Design the piece that lets a wearer's leg unit swing sideways under a waist rod and come off without tools; 400 are needed a year. From the hinge axis, which runs fore and aft, the rod's fork above has a 16.2 mm gap, an 8 mm pin, a flat floor 9 mm up and cheeks that reach 9.5 mm down, takes 1 mm bush flanges at both ends of the eye, and leans 2° outward at rest; the leg must swing 10° in and 25° out. Below, the leg unit offers a slot 5.6 mm wide, open in front, from 16 mm down to a round floor at 47 mm, with a back wall 11 mm behind the axis line and a removable 5 mm cross pin 32 mm down, and up to 23 N m of fore-and-aft bending passes through the part.

One end must turn and the other must slide out, so this is an eye with a flat tongue, milled from 7075.

The eye is 14 mm long, which leaves room for two bush flanges and 0.1 mm of play at each side. Its 10 mm bore takes PTFE-lined bushes for the 8 mm pin. Two flats on its crown, at 8° one way and 27° the other, meet the fork's floor and stop the swing; they include the rod's 2° lean.

The tongue is 5.5 mm thick, 22 mm wide and 46.9 mm long from the axis. Its rear edge bears on the slot's back wall, which locates it. The lock hole can therefore be 5.2 mm, and the pin goes in easily.

Across the bore, 23 N m over 294 mm³ gives 78 MPa. The change from eye to tongue raises the stress, so I blend the faces with 8 mm radii and the edges with 3 mm.

The model, in FreeCAD:

```python
"""Lower link."""

import math
import FreeCAD as App
import Part
from FreeCAD import Vector

LOWER_HINGE_Z, SOCKET_LEAN = 75, 2  # the hinge axis above the leg unit's hip axis; the rod's socket, which ends in the fork, leans outward
LOWER_RANGE = (-10, 25)
PLAY = 0.1
LEAD = 0.4
NECK_W = 22
FORK_FLOOR = 28
LOCK_Z = 43
EYE_R, EYE_L, EYE_BORE, EYE_STOP, EYE_FACET, EYE_NECK = 9.5, 14, 10, 9, 5.5, 10.5  # the lower eye is flush with the socket's fork
EYE_BLEND, EYE_ROOT = 8, 3  # radii from the eye into the tongue's faces and into its edges
LOCK_HOLE = 5.2
TONGUE_T = 5.5


def polar(radius, angle, side=0):
    """(x, z) of a point on a ray from the hinge axis, or so far to the side of it."""
    a = math.radians(angle)
    return radius * math.sin(a) + side * math.cos(a), radius * math.cos(a) - side * math.sin(a)


def line(a, b):
    return Part.LineSegment(Vector(a[0], 0, a[1]), Vector(b[0], 0, b[1])).toShape()


def arc(a, b, c):
    return Part.Arc(*[Vector(x, 0, z) for x, z in (a, b, c)]).toShape()


def rims(part, radius):
    """The round edges of that radius."""
    return [e for e in part.Edges if isinstance(e.Curve, Part.Circle) and abs(e.Curve.Radius - radius) < 1e-4]


def holes_along_x(part, d, start, end, *points):
    for y, z in points:
        part = part.cut(Part.makeCylinder(d / 2, end - start, Vector(start, y, z), Vector(1, 0, 0)))
    return part


def eye_outline(radius, stops, length, thick, tip):
    """An eye with its tongue. The floor of the socket's fork meets one of two facets at each end of the range."""
    facets = [[polar(EYE_STOP, angle, side * run) for run in (0, EYE_FACET)] for angle, side in zip(stops, (-1, 1))]

    # the blend touches the eye at this angle and the tongue at the height of its own centre
    blend_x = thick / 2 + EYE_BLEND
    touch = 180 - math.degrees(math.asin(blend_x / (radius + EYE_BLEND)))
    blend_z = polar(radius + EYE_BLEND, touch)[1]
    eye_mid = polar(radius, (90 + touch) / 2)
    eye_end = polar(radius, touch)
    dx, dz = polar(EYE_BLEND, (touch + 450) / 2)
    tip_x, tip_z = thick / 2 - tip, tip - length
    diagonal = tip * math.sqrt(0.5)

    flanks = []  # each from the top down to the tip
    for facet, side in zip(facets, (-1, 1)):
        shoulder = (side * radius, 0)
        blend_start = (side * eye_end[0], eye_end[1])
        blend_end = (side * thick / 2, blend_z)
        tip_start = (side * thick / 2, tip_z)
        flanks.append([
            line(facet[0], facet[1]),
            line(facet[1], shoulder),
            arc(shoulder, (side * eye_mid[0], eye_mid[1]), blend_start),
            arc(blend_start, (side * (blend_x + dx), blend_z + dz), blend_end),
            line(blend_end, tip_start),
            arc(tip_start, (side * (tip_x + diagonal), tip_z - diagonal), (side * tip_x, -length)),
        ])
    left, right = flanks
    top = arc(facets[0][0], polar(EYE_STOP, sum(stops) / 2), facets[1][0])
    bottom = line((tip_x, -length), (-tip_x, -length))
    return Part.Face(Part.Wire([top] + right + [bottom] + left[::-1]))


def link(radius, stops, length, thick, tip, lock_d, locks):
    outline = eye_outline(radius, stops, length, thick, tip)
    part = outline.translated(Vector(0, -NECK_W / 2, 0)).extrude(Vector(0, NECK_W, 0))
    for side in (-1, 1):  # room for the socket's fork
        y = side * (EYE_L + NECK_W) / 2 - NECK_W / 2
        room = Part.makeBox(2 * NECK_W, NECK_W, 3 * EYE_NECK, Vector(-NECK_W, y, -EYE_NECK))
        room = room.makeFillet(EYE_ROOT, [e for e in room.Edges if e.BoundBox.XLength > NECK_W])
        part = part.cut(room)
    part = part.cut(Part.makeCylinder(EYE_BORE / 2, EYE_L, Vector(0, -EYE_L / 2, 0), Vector(0, 1, 0)))
    part = part.makeChamfer(LEAD, rims(part, EYE_BORE / 2))
    return holes_along_x(part, lock_d, -thick, thick, *[(0, -z) for z in locks])


LOWER_LINK = (EYE_R, [SOCKET_LEAN + a for a in LOWER_RANGE], LOWER_HINGE_Z - FORK_FLOOR - PLAY, TONGUE_T, TONGUE_T / 2 - PLAY, LOCK_HOLE, [LOWER_HINGE_Z - LOCK_Z])

result = link(*LOWER_LINK)
Part.show(result)
```
